When somebody opens the door of this 480 V breaker box to work the handle, nothing live may be within reach. We need the inner cover that sees to it.

Datum: the middle of the box's back wall, inside; x sideways, y toward the door, z up.
- Door opening: 495 wide, 960 high, at y = 310. The cover goes in through it.
- Six M6 threads at x = ±234. The seats at z = 0 are upright, at y = 100. Those at z = ±308 lie at y = 202 and tilt 31° from upright, facing the box's middle. The steel that holds them closes the gap to the side walls.
- Breaker: its body reaches y = 97. A raised frame on it, 105 mm square, centred at x = −92.5, z = 70, ends at y = 106.5. The handle stands out of it.
- Live bolts reach y = 62. Keep 20 mm away. Cables come in from below.

The cover must be earthed through its screws. Indoors. 400 a year.

The cover has to lie deep at the handle, yet come forward to the opening at both ends; at the lower one that also gives the cables space. So it is one sheet with two folds: a flat middle, 280 high at y = 100, and two wings that slope out to the rims of the opening. The flat stays 38 mm from the live bolts.

Its size comes from the way in. At 491 × 952 it passes the 495 × 960 opening, and the remaining gaps of about 7 mm at top and bottom are too narrow for a finger.

The window is 109 square, 2 mm clear of the breaker's frame on each side, with 5 mm corner radii.

Galvanised sheet, 2 mm, needs no paint, so each screw head earths the cover. Laser and brake suffice. Each of the three panels has a screw in the middle of both edges. The holes are 8 mm for M6, to forgive the angle of two folds.

CAD program (build123d, mm):

```python
"""Dead front. Closes the box behind its door, over bars, lugs and cables.

x and z count from the brief's datum; y is 452 more, so the inside of the box's back wall lies at y = 452.
"""

import math
from collections import namedtuple
from build123d import *

X, Y, Z = Vector(1, 0, 0), Vector(0, 1, 0), Vector(0, 0, 1)
CUT = Mode.SUBTRACT
SIDES = (-1, 1)  # the cover's two upright edges, at -x and +x
SHEET_T = 2
SHAFT_Z = 715
HOUSING_X = 1436
ALTERNATOR = Pos(HOUSING_X, 0, SHAFT_Z)
BOX_X = (425, 960)
WALL_T = 3
BREAKER_X = 600
BREAKER_Z = 240
ESCUTCHEON = 105
DEAD_FRONT_Y, DEAD_FRONT_FLAT, DEAD_FRONT_RIM = 552, 140, (756, 476)  # its middle, and the height of its bends and its edges from the box's middle
DEAD_FRONT_W = 491
DEAD_FRONT_SCREW_X = 234
Case = namedtuple("Case", "at w d h sill latches strap")  # strap: the height of the stud for the door's earth strap
BREAKER_BOX = Case(ALTERNATOR * Pos(BOX_X[1], 764, -330) * Rot(0, 0, 180), BOX_X[1] - BOX_X[0], 314, 1000, 0, (200, 800), 400)
AXES = {"X": X, "Y": Y, "Z": Z}


def spot(axis, u, v, along):
    """A point from its place along an axis and the two other coordinates, in the order x, y, z."""
    return Vector(*{"X": (along, u, v), "Y": (u, along, v), "Z": (u, v, along)}[axis])


def bent_line(points, radii, closed=False):
    """Straights through the points, with an arc of the given radius in each corner."""
    points, corners, edges = [Vector(p) for p in points], [], []
    for k, (p, r) in enumerate(zip(points, radii)):
        if r and (closed or 0 < k < len(points) - 1):
            a, b = (points[k - 1] - p).normalized(), (points[(k + 1) % len(points)] - p).normalized()
            half = math.acos(a.dot(b)) / 2
            corners.append((p + a * (r / math.tan(half)), p + (a + b).normalized() * (r / math.sin(half) - r), p + b * (r / math.tan(half))))
        else:
            corners.append((p,))
    for corner, following in zip(corners, corners[1:] + [corners[0] if closed else None]):
        if len(corner) == 3:
            edges.append(Edge.make_three_point_arc(*corner))
        if following and (following[0] - corner[-1]).length > 1e-6:
            edges.append(Edge.make_line(corner[-1], following[0]))
    return Wire(edges)


def sketch(axis, outline, along):
    """A face square to the axis; each corner is (u, v) or (u, v, radius)."""
    return Face(bent_line([spot(axis, *c[:2], along) for c in outline], [c[2] if len(c) > 2 else 0 for c in outline], True))


def oblong(u0, u1, v0, v1, r=0):
    return [(u0, v0, r), (u1, v0, r), (u1, v1, r), (u0, v1, r)]


def centred(u, v, w, h, r=0):
    return oblong(u - w / 2, u + w / 2, v - h / 2, v + h / 2, r)


def prisms(axis, outlines, start, end, mode=Mode.ADD):
    extrude([sketch(axis, o, min(start, end)) for o in outlines], abs(end - start), AXES[axis], mode=mode)


def prism(axis, outline, start, end, mode=Mode.ADD):
    prisms(axis, [outline], start, end, mode)


def folded(axis, line, t, start, end, r=None):
    """Sheet bent along the axis: line runs on one face, the metal lies to its left, r is the inside radius."""
    r, points = r or t, [Vector(*p) for p in line]
    ways = [(b - a).normalized() for a, b in zip(points, points[1:])]
    face, back = [], []
    for p, a, b in zip(points, ways[:1] + ways, ways + ways[-1:]):
        turn = a.cross(b).Z
        q = p + Z.cross(a + b) * (t / (1 + a.dot(b)))
        face.append((p.X, p.Y, 0 if abs(turn) < 1e-9 else r + t * (turn > 0)))
        back.append((q.X, q.Y, 0 if abs(turn) < 1e-9 else r + t * (turn < 0)))
    prism(axis, face + back[::-1], start, end)


DEAD_FRONT_MID = Vector(sum(BOX_X) / 2, 0, BREAKER_BOX.at.position.Z - SHAFT_Z + BREAKER_BOX.h / 2)
DEAD_FRONT_LINE = [DEAD_FRONT_RIM, (DEAD_FRONT_Y, DEAD_FRONT_FLAT), (DEAD_FRONT_Y, -DEAD_FRONT_FLAT), (DEAD_FRONT_RIM[0], -DEAD_FRONT_RIM[1])]


def dead_front_seats(*sides):
    """The places of its screws, one in the middle of each panel's edge, with z pointing to the door."""
    corners = [Vector(0, *p) for p in DEAD_FRONT_LINE]
    return [Location(Plane((a + b) / 2 + X * (s * DEAD_FRONT_SCREW_X), X, X.cross(b - a))) for s in sides for a, b in zip(corners, corners[1:])]


def dead_front_holes(d, *sides):
    extrude([seat * Face(Wire.make_circle(d / 2)) for seat in dead_front_seats(*sides)], 2 * WALL_T, both=True, mode=CUT)


with BuildPart() as plate:
    folded("X", DEAD_FRONT_LINE, SHEET_T, -DEAD_FRONT_W / 2, DEAD_FRONT_W / 2)
    prism("Y", centred(BREAKER_X - DEAD_FRONT_MID.X, BREAKER_Z - DEAD_FRONT_MID.Z, ESCUTCHEON + 4, ESCUTCHEON + 4, 5), DEAD_FRONT_Y, DEAD_FRONT_Y + SHEET_T, CUT)
    dead_front_holes(8, *SIDES)

result = plate.part
```
